Under the roof of a gel imaging cabinet turns a filter wheel, 170 mm across and 6 thick. Design the deck that carries it, measured from the camera's vertical axis.

- Wheel axis 50 mm behind. Its bearing has an M12 thread and an 18 mm flange. Bearing flange, pulley and hub take 26 mm between deck and wheel; leave 6 mm between wheel and roof.
- Stepper below the deck, 99.2 mm to the left of the wheel's axis: 22 mm boss, four M3 on a 31 mm square. The belt must be tightened there.
- Home sensor 129 mm behind: 11 mm body, M3 screws 20 apart.
- Roof screws: M3, 33 ahead and 145 behind, 211 to either side.
- A 5 mm cable for motor and sensor runs under the deck, held by a cable tie 95 behind and 50 to the left.
- Filter rings of 50 mm are pushed up from below at the camera axis.
- A wall stands 154 mm behind.

Wheel with four filters weighs 0.3 kg, the motor 0.22. The finished deck goes in through a door opening 440 mm wide. 300 a year.

The deck is a hanging trough, folded from one 1.5 mm sheet of DC01 steel. Laser and brake need no tooling at this quantity, and it is powder coated.

Its depth is a sum: 26 mm for bearing, pulley and hub, 6 for the wheel and 6 of clearance put the floor 38 mm below the roof. Two side walls rise from it and turn outward into flanges with clinch nuts for the roof screws. Over these flanges it measures 436 mm, so it passes the 440 mm door opening with 2 mm a side.

The front edge is folded up too, which stiffens the 392 mm wide floor. That wall stands 10 mm clear of the wheel. The rear edge stops 1 mm before the cabinet's wall.

At the camera axis the hole is 66 mm, 8 mm wider all round than a filter ring, so fingers can push one out. The motor's boss and screws sit in slots with 3 mm of travel along the belt, to tighten it.

The home sensor's screws have no clinch nuts: these would sit 3.9 mm from the edge of the sensor's 12.2 mm hole, and an M3 clinch nut needs 4.8. Their two holes are 2.5 mm instead and tapped M3: three threads in the sheet are enough for so light a sensor.

The model, in CadQuery:

```python
"""Wheel deck. The z axis is the camera's, with its zero on the bench under the cabinet; +x is behind, +y left."""

import cadquery as cq

TOP = 683
T = 1.5
ROOF_T = 3
BULKHEAD_X = 154
DECK_HOLES_X, DECK_HOLES_Y = (-33, 145), 211
DECK_Z = 642
DECK_W = 392
SEAT_R = 50
INDEX_R = 79
BEARING_THREAD = 12
BELT_SPAN = 99.2
M3_CLEAR = 3.4
CLINCH_M3 = 4.2
TAP_M3 = 2.5  # drawn without its thread
CEILING = TOP - ROOF_T

SENSOR_X = SEAT_R + INDEX_R
TIE = (95, 50)
DECK_SCREWS = [(x, y) for x in DECK_HOLES_X for y in (-DECK_HOLES_Y, DECK_HOLES_Y)]
UNDER_DECK = [(SENSOR_X, -10), (SENSOR_X, 10)]

side, floor, edge = DECK_W / 2, DECK_Z - T, DECK_HOLES_Y + 7
front, back = DECK_HOLES_X[0] - 9, BULKHEAD_X - 1

# tray with a flange along each side, bent with an inside radius of its thickness
right = [
    (side, floor),
    (side, CEILING - T),
    (edge, CEILING - T),
    (edge, CEILING),
    (side - T, CEILING),
    (side - T, DECK_Z),
]
left = [(-y, z) for y, z in reversed(right)]
tray = (
    cq.Workplane("YZ", origin=(front, 0, 0))
    .polyline(right + left)
    .close()
    .extrude(back - front)
)
tray = (
    tray.edges("|X")
    .filter(lambda e: abs(e.Center().y) < edge - 1 and floor + 1 < e.Center().z < CEILING - 1)
    .fillet(T)
)
tray = (
    tray.edges("|X and (<Z or >Z)")
    .filter(lambda e: abs(e.Center().y) < edge - 1)
    .fillet(2 * T)
)

# front wall
wall = (
    cq.Workplane("XZ")
    .polyline([
        (front + 1, floor),
        (front - 3 * T, floor),
        (front - 3 * T, CEILING - T / 2),
        (front - 2 * T, CEILING - T / 2),
        (front - 2 * T, DECK_Z),
        (front + 1, DECK_Z),
    ])
    .close()
    .extrude(DECK_W / 2 - 3 * T, both=True)
    .edges(cq.selectors.NearestToPointSelector((front - 2 * T, 0, DECK_Z)))
    .fillet(T)
    .edges(cq.selectors.NearestToPointSelector((front - 3 * T, 0, floor)))
    .fillet(2 * T)
)

holes = (
    cq.Workplane("XY", origin=(0, 0, floor - T))
    .circle(66 / 2)
    .pushPoints([(SEAT_R, 0), (SENSOR_X, 0)])
    .circle((BEARING_THREAD + 0.2) / 2)
    .pushPoints(DECK_SCREWS)
    .circle(CLINCH_M3 / 2)
    .pushPoints(UNDER_DECK)  # too near the sensor's hole for clinch nuts
    .circle(TAP_M3 / 2)
    .pushPoints([(TIE[0], TIE[1] + y) for y in (-9.2 / 2, 9.2 / 2)])
    .circle(4.5 / 2)
    .extrude(TOP - floor + T)
)

# slots, to tighten the belt
slots = (
    cq.Workplane("XY", origin=(SEAT_R, BELT_SPAN, floor - T))
    .slot2D(3 + 22.4, 22.4, 90)
    .rarray(31, 31, 2, 2)
    .slot2D(3 + M3_CLEAR, M3_CLEAR, 90)
    .extrude(3 * T)
)

result = tray.union(wall).cut(holes).cut(slots)
```
